This is one length of a floor lamp's pole, the one where the mains cord comes out. Count from its lower end.

Each end takes a knurled steel insert, 20.05 across, pressed in 19 deep, with a flange 22 across and 1 thick that should finish flush with your outside. Over both flanges the section measures 388.

The cord, 6.5 x 3.7 and flat, rises from below and leaves sideways through a rubber grommet, made for a 10 mm hole in a 1 mm wall. Outside it hangs in a loop to a sliding rod, whose foot comes down to 100 above your lower end; the outlet should stay well below that. A push on the lamp bends the pole with up to 10 N m before the lamp tips. Dry rooms, visible all round. We need 20,000 a year.

Two flanges of 1 mm leave a tube of 386. Stock steel tube, 22 x 1 in S235, gives the 20 bore that the inserts press into, an outside flush with their flanges and the wall that the grommet wants. It is sawn square, because the ends seat on the flanges.

Strength is no problem. The section modulus is about 331 mm³, so 10 N m gives 30 MPa. Beside the side hole the local stress may be about three times that, still far below yield.

The hole's height is the real choice. The lower insert fills the first 19 mm, and the rod's foot comes down to 100. I put the centre at 40: the hole's edge is then 16 above the insert, which leaves room for the grommet's inner lip and for the cord to turn out, and the cord still has 60 mm of height for its loop at the lowest setting.

The hole is drilled through one wall only. The tube is painted outside, with the press fits masked.

The part in FreeCAD (millimetres):

```python
"""Middle tube."""

import FreeCAD as App
import Part
from FreeCAD import Vector

POLE_D, POLE_WALL = 22, 1
SECTION_L = 388
FLANGE_T = 1
GROMMET_HOLE, GROMMET_AT = 10, 40
MIDDLE_TUBE_L = SECTION_L - 2 * FLANGE_T


def pole_tube(length):
    outer = Part.makeCylinder(POLE_D / 2, length)
    inner = Part.makeCylinder(POLE_D / 2 - POLE_WALL, length)
    return outer.cut(inner)


grommet_hole = Part.makeCylinder(
    GROMMET_HOLE / 2, POLE_D, Vector(0, 0, GROMMET_AT), Vector(1, 0, 0)
)

result = pole_tube(MIDDLE_TUBE_L).cut(grommet_hole)
Part.show(result)
```
